- Two of these set the ends of a pneumatic vane actuator's swing. One moves through 180 degrees, down to no swing at all; the other trims zero by 10 either way.
- Heights run from the actuator's back face. A 9 mm boss stands 1 mm high, and a fixed ring of 17.5 mm bore surrounds the space up to its web at 6 mm.
- The web is 2.5 mm thick. Arc slots 2.7 mm wide, on 6.2 mm radius, give access from outside.
- Between the blocks swings a steel lever, at 1.2 to 5.8 mm: a 7 mm round hub with an arm 30 degrees wide, reaching 8.3 mm radius. Its roots are rounded at 2.3 mm.
- The lever strikes at about 6.7 mm radius. Forced, it brings 0.6 N m, or 90 N.
- Users reset the angle by hand with a 2 mm key, and it must not creep.
- Dry air, 5 to 60 °C; removed before any bake.
- 600 a year.

Each block must slide along its slot, then hold 0.6 N m. One M2.5 screw through the slot pulls it against the web: at 2 kN and 0.15 friction it holds 2,000 x 0.15 x 6.2 mm = 1.9 N m.

- **Material:** 42CrMo4, milled from bar and blackened. A 6 mm screw leaves 3.5 mm in the thread, so shear is 2,000 / (π x 2.5 x 3.5) = 73 MPa, low for a steel thread that is reset often.
- **Width, 60 degrees:** two blocks, the lever and the full swing take 120 + 30 + 180 = 330 degrees, which leaves room for the 10 degree trim.
- **Outer arc, 8.65 mm radius:** it runs 0.1 mm inside the ring, which keeps the block from turning on its single screw.
- **Inner side:** the 3.8 mm radius clears the lever's hub by 0.3 mm. The 2 mm heels clear its rounded roots, so flat meets flat.
- **Thickness, 4.8 mm:** it covers the lever's full height and stays 0.2 mm off the boss.

The outline is symmetrical, so one shape serves both ends.

CAD program (OpenSCAD, mm):

```openscad
// Stop block. The origin is on the actuator's axis; z = 0 is 1.2 mm above its back face, and the top meets the web.

$fn = 96;

SLOT_R = 6.2;
BLOCK_IN = 3.8;
BLOCK_OUT = 8.65;
BLOCK_T = 4.8;
BLOCK_ANGLE = 60;
CORNER_R = 0.3;
HEEL_R = 2;
HOLE_D = 2.5;
STEPS = 32; // segments per arc
eps = 0.01;

// directions from the origin to the centres of the fillets
corner_angle = BLOCK_ANGLE / 2 - asin(CORNER_R / (BLOCK_OUT - CORNER_R));
heel_angle = BLOCK_ANGLE / 2 - asin(HEEL_R / (BLOCK_IN + HEEL_R));
side_normal = BLOCK_ANGLE / 2 + 90;

function polar(r, angle) = r * [cos(angle), sin(angle)];

// skip = 1 leaves out both end points
function arc(centre, r, start, end, skip = 0) =
    [for (i = [skip : STEPS - skip])
        centre + polar(r, start + (end - start) * i / STEPS)];

module outline() {
    corner = BLOCK_OUT - CORNER_R;
    heel = BLOCK_IN + HEEL_R;
    polygon(concat(
        arc([0, 0], BLOCK_OUT, -corner_angle, corner_angle, skip = 1),
        arc(polar(corner, corner_angle), CORNER_R, corner_angle, side_normal),
        arc(polar(heel, heel_angle), HEEL_R, side_normal, 180 + heel_angle),
        arc([0, 0], BLOCK_IN, heel_angle, -heel_angle, skip = 1),
        arc(polar(heel, -heel_angle), HEEL_R, 180 - heel_angle, 360 - side_normal),
        arc(polar(corner, -corner_angle), CORNER_R, -side_normal, -corner_angle)
    ));
}

difference() {
    linear_extrude(BLOCK_T)
        outline();
    translate([SLOT_R, 0, -eps])
        cylinder(d = HOLE_D, h = BLOCK_T + 2 * eps);
}
```
